A free-standing steel frame carries an overhead handling arm in an assembly hall. Each of its four columns needs a foot that spreads its load on the concrete and ties it down.

- The column is an HE 160 A, 152 deep and 160 wide, standing centrally on the foot.
- The slab takes M20 anchors, at least 200 mm apart.
- Load per column: 12 kN down, and up to 6 kN m of tipping from the frame's own bending and a sideways push.
- The slab is not perfectly flat. The hall is dry.
- Trucks pass close by, so the foot should stay within 400 mm square and have nothing standing up round the column.
- 240 a year.

The foot must hold a column upright without ribs that a truck could catch. A flat plate does that: laser-cut S235, welded to the column and painted with it.

The four anchors sit on a 240 mm square. Tipping then pulls one pair with 6e6 / 240 = 25 kN, or 12.5 kN per anchor, with the dead load ignored. The pair lies 44 mm outside the column's flange, so the plate bends with 25,000 x 44 = 1,100 N m. Across 320 x 20 mm that is 52 MPa. Gussets are not needed, and there is plenty left for a slab that bears unevenly.

The holes are 22 for M20. At 320 mm square the plate leaves 40 mm from each hole's centre to the edge. The corners are rounded to 15 because people walk past them.

The part in CadQuery (millimetres):

```python
"""Column foot."""

import cadquery as cq

FOOT_SIZE, FOOT_T, ANCHOR_PITCH = 320, 20, 240

result = (
    cq.Workplane("XY")
    .rect(FOOT_SIZE, FOOT_SIZE)
    .extrude(FOOT_T)
    .edges("|Z")
    .fillet(15)
    .faces(">Z")
    .workplane()
    .rarray(ANCHOR_PITCH, ANCHOR_PITCH, 2, 2)
    .hole(22)  # M20 floor anchors
)
```
